We have run out of floor in the patrol robot's electronics bay, so the computer goes upstairs, over the motor driver. Design what it stands on.

Datum is the centre of the aluminium base plate's top face, x lengthwise and y across. The plate offers four M4 threads at x ±45, y ±147 and ends at y ±164. Neighbours leave x from -69 to +65. Under the shelf, the driver's leads arch up to 66 high, out to y ±85, and low screw heads stand on the plate out to y ±114. The standing surface may be up to 100 high.

On top go a fanless computer of 0.95 kg and 25 W, with M4 screws at x ±45, y -106 and +36, and a small fuse holder with M4 screws at x ±31, y 85. Nobody can reach underneath once it is in. Allow 5 g for kerbs and joints. 100 a year.

The shelf must bridge the driver and its leads, so it is a top-hat section: 260 wide outside, 72 high, with a 28 mm foot each side. One strip of 5052 aluminium, laser cut and bent four times, makes it with no tooling. Aluminium also spreads the computer's 25 W.

The top is 4 thick, so its underside is at 68, over leads that reach 66. The legs' inner faces, at y ±126, stand clear of the leads and of the screw heads. A length of 126 stays within the neighbours, and the feet end at y ±158.

Since nobody reaches underneath, the six holes for computer and fuse are tapped M4 straight into the sheet. That is one reason for 4 mm; stiffness is the other. At 5 g the load is about 50 N. In the middle of a 252 span it gives 9 MPa and a sag of 0.35 mm. The feet have 4.5 holes, corners are R4, and it is anodised.

The model, in CadQuery:

```python
"""Computer shelf."""

import cadquery as cq

CORNER_R = 4
SHELF_L, SHELF_W, SHELF_H, SHELF_T, SHELF_FOOT, SHELF_SCREWS = 126, 260, 72, 4, 28, (90, 294)
COMPUTER = (120, 130, 50, (90, 142), (0, -35))
MAIN_FUSE = (50, 24, 26, (62, 0), (0, 85))
CLEARANCE = {3: 3.4, 4: 4.5, 5: 5.5, 6: 6.6, 8: 9}


def grid(pitches, at=(0, 0)):
    """Two or four places about a middle."""
    return sorted({(at[0] + i * pitches[0] / 2, at[1] + j * pitches[1] / 2) for i in (-1, 1) for j in (-1, 1)})


def screws_of(unit):
    return grid(unit[3], unit[4])


def level(z):
    return cq.Workplane("XY", origin=(0, 0, z))


SHELF_THREADS = {4: screws_of(COMPUTER) + screws_of(MAIN_FUSE)}


def hat(width, height, foot, thickness, length):
    """A top-hat section of sheet, by its outside width and height."""
    outer, inner = width / 2, width / 2 - thickness
    half = [
        (inner, height - thickness),
        (inner, 0),
        (outer + foot, 0),
        (outer + foot, thickness),
        (outer, thickness),
        (outer, height),
    ]
    body = (
        cq.Workplane("YZ")
        .polyline(half + [(-y, z) for y, z in reversed(half)])
        .close()
        .extrude(length / 2, both=True)
    )

    # an inside radius of one thickness at each bend
    bends = {
        thickness: [(outer, thickness), (inner, height - thickness)],
        2 * thickness: [(inner, 0), (outer, height)],
    }
    for radius, corners in bends.items():
        body = (
            body.edges("|X")
            .filter(lambda e: any(
                abs(abs(e.Center().y) - y) < 0.01 and abs(e.Center().z - z) < 0.01 for y, z in corners
            ))
            .fillet(radius)
        )
    return body


part = (
    hat(SHELF_W, SHELF_H, SHELF_FOOT, SHELF_T, SHELF_L)
    .faces("<Y or >Y")
    .edges("|Z")
    .fillet(CORNER_R)
)
part = part.cut(level(SHELF_T).pushPoints(grid(SHELF_SCREWS)).circle(CLEARANCE[4] / 2).extrude(-SHELF_T))
for size, places in SHELF_THREADS.items():
    part = part.cut(level(SHELF_H).pushPoints(places).circle(size / 2).extrude(-SHELF_T))

result = part
```
